An electrical box hangs on the front of two horizontal rails in a welded cabinet frame. Two hangers behind the box carry it. Design the hanger.

Heights are from the lower rail's threads:

- M6 threads in the rails at 0 and 578.5. Welding may put the rails' spacing out by 3 either way.
- The box's back reaches from 38 to 532 and may stand up to 5 in front of the rails.
- The box weighs up to 40 kg with its cables, centred 130 in front of its back.
- The screws go in from the front, above and below the box.
- Indoors; 600 a year.

Both fixing points lie beyond the box, so the strap only has to be a flat bar longer than the box is high. It is laser-cut from 3 mm DC01, 30 wide and 608.5 long with rounded corners, then welded to the box and powder coated with it.

The upper hole is round, 7 across, and carries the weight. The lower one is a slot, 13 x 7 and upright, so an M6 screw has 3.5 either way for the rails' error. Sideways the holes give only 0.5 each, so the frame's jig must hold the two rails in line to about 1 mm.

The box tries to tip forward: 400 N x 130 / 578.5 = 90 N, or 45 N at each strap. The upper end is free over 46 above the box, which gives 45 x 46 / 45 mm³ = 46 MPa.

CAD program (OpenSCAD, mm):

```openscad
// Box hanger. The origin is midway between its holes, 289.25 above the lower rail's threads, on the face against the box.

$fn = 96;

H = 2000;
SKIN = 1.5;
BRACKET = 3;
TUBE = 50;
ROOF_BOSS = 25;
HEAD_Z = H - SKIN - ROOF_BOSS;
BRACE_Z = 1370;
TOP_Z = HEAD_Z - TUBE / 2;
HANGER_SLOT = [13, 7];

module slot(length, d) {
    hull()
        for (y = [-1, 1] * (length - d) / 2)
            translate([0, y]) circle(d = d);
}

module hanger() {
    translate([0, BRACKET, 0])
        rotate([90, 0, 0])
            linear_extrude(BRACKET)
                difference() {
                    offset(r = 5)
                        square([30 - 2 * 5, TOP_Z - BRACE_Z + 30 - 2 * 5], center = true);
                    translate([0, (TOP_Z - BRACE_Z) / 2])
                        circle(d = HANGER_SLOT[1]);
                    translate([0, (BRACE_Z - TOP_Z) / 2])
                        slot(HANGER_SLOT[0], HANGER_SLOT[1]);
                }
}

hanger();
```
